The fryer's lid hangs between two equal side bars that swing on a pivot at the back and are latched at the front. Design the bar; we need 2,400 a year, two per fryer.

Datum is the pivot axis, with the lid shut, forward and up. The pivot bush is 15.8 mm outside. Two 12 mm cross pins, 9 mm up, stand 330 and 441 mm forward when unlatched. Both slide 28 mm forward to latch, and the bars must guide them and end their travel. The latch channel between the bars has its top 27 mm up. A 60 mm long, 4 mm thick bridge joins the bars at 234 mm, 8 to 12 mm up, and 8 mm rods join them at 35 mm (10 mm up) and 390 mm (9 mm down).

Under pressure the lid, centred at 234 mm, rises until its top bears on the bars, 15 mm below the pivot. It then pushes with 3.6 kN on the pair, held at the pivot and at the front pin, 469 mm forward. Steam and grease all day.

Each bar is a beam 469 mm long between its supports, with 1.8 kN from the lid. If I put all of that in the middle, the moment is 899 N × 234.5 mm. A plain 304 stainless bar, 6 mm thick and 42 mm high, then sees 120 MPa, against a yield of about 230 when cold.

The height comes from the neighbours: the lower edge is 15 mm below the pivot, where the lid lands, and the upper edge 27 mm above it, level with the channel.

The bar is laser-cut flat, without bends, so one shape serves left and right. Two slots, 40.1 × 12.6 mm, guide the pins with 0.3 mm of play above and below, and their ends stop the slide. They lie forward of the middle, where the moment has dropped. The pivot hole is 16 mm. Beyond the front slot 28 mm of metal remain, and all outer corners are rounded.

The model, in CadQuery:

```python
"""Arm bar."""

import cadquery as cq

PIN_D = 12
ARM_T = 6
ARM_L = 503
ARM_LOW = -15
ARM_HIGH = 27
BUSH_D = 16
BAR_U, GUIDE_U, BAR_V, TRAVEL = 441, 330, 9, 28

result = (
    cq.Workplane("XY")
    .polyline([(-17, ARM_LOW), (ARM_L, ARM_LOW), (ARM_L, ARM_HIGH), (-17, ARM_HIGH)])
    .close()
    .pushPoints([(0, 0)])
    .circle(BUSH_D / 2)
    .pushPoints([(u + TRAVEL / 2, BAR_V) for u in (GUIDE_U, BAR_U)])
    .slot2D(TRAVEL + PIN_D + 0.1, PIN_D + 0.6)
    .extrude(ARM_T / 2, both=True)
    .edges("|Z and <X and <Y")
    .fillet(10)
    .edges("|Z and >X")
    .fillet(4)
    .edges("|Z and <X and >Y")
    .fillet(16)
)
```
